To lock a micrometer's spindle, a screw presses on a slit brass collar round it. Heights are from the spindle's axis: the collar's 5 mm wide flat is met at 4.5 mm, the frame is threaded M4 x 0.5 from 5.5 to 9.2, and an O-ring of 4 mm bore and 1 mm cord seals in a 5.6 mm bore from 9.2 to 10.6. A plastic finger knob, 12 mm across and about 4 mm high, starts at 10.9; it must turn with the screw and come off for service. The screw goes 65 degrees beyond first contact and half a turn back, and is twisted with up to 0.25 N m. Coolant splashes it, and 20,000 are made a year.

Free-cutting steel 11SMnPb30, turned, milled and blackened, is strong enough. At 0.25 N m the M4 thread gives about 250/(0.2 × 4) = 310 N. On the 3 mm tip left by the 0.5 mm chamfer, that is 44 N/mm², which the brass flat bears.

The thread runs 4.9 mm up from the tip, so all 3.7 mm of the frame's thread is engaged. Above it the shank is plain, 4 mm across, for the O-ring.

The head is 6.6 mm across and 1.8 mm high, with two flats 4.4 mm apart to drive the knob. An M2.5 thread, 3.8 mm deep, takes the screw that holds the knob on.

That hole makes the weakest section, where it lies inside the M4 thread: 3.39 mm outside and 2.5 mm inside. The shear stress there is 250 × 1.7/9.1 = 47 N/mm², low for this steel.

The part in CadQuery (millimetres):

```python
"""Clamp screw. z runs up from its tip, which meets the collar 4.5 mm above the spindle's axis."""

import cadquery as cq

LOCK_D = 4
LOCK_BOSS_Z = 10.6
COLLAR_FLAT = 4.5
LOCK_HEAD_D = 6.6
LOCK_FLATS = 4.4
LOCK_HEAD_H = 1.8
KNOB_SCREW_L = 4
LOCK_KNOB_Z = LOCK_BOSS_Z + 0.3
SMALL_D = 2.5
SMALL_PITCH = 0.45


def tapped(d, pitch, mouth, depth):
    """A blind tapped hole that runs down from mouth, and the drilled hole under it."""
    end = mouth - depth - 2 * pitch
    drill = d - pitch
    return (
        cq.Workplane("XZ")
        .polyline([
            (0, end - 0.3 * drill),
            (drill / 2, end),
            (drill / 2, mouth - depth),
            (d / 2, mouth - depth),
            (d / 2, mouth),
            (0, mouth),
        ])
        .close()
        .revolve(360, (0, 0, 0), (0, 1, 0))
    )


shank = LOCK_KNOB_Z - COLLAR_FLAT
top = shank + LOCK_HEAD_H

result = (
    cq.Workplane("XY")
    .circle(LOCK_D / 2)
    .extrude(shank)
    .faces("<Z")
    .chamfer(0.5)
    .union(cq.Workplane("XY", origin=(0, 0, shank)).circle(LOCK_HEAD_D / 2).extrude(LOCK_HEAD_H))
    .cut(tapped(SMALL_D, SMALL_PITCH, top, KNOB_SCREW_L - 0.2))
    .cut(
        cq.Workplane("XY", origin=(0, 0, top))
        .rarray(1, LOCK_FLATS + 2, 1, 2)
        .rect(LOCK_HEAD_D, 2)
        .extrude(-LOCK_HEAD_H)
    )
)
```
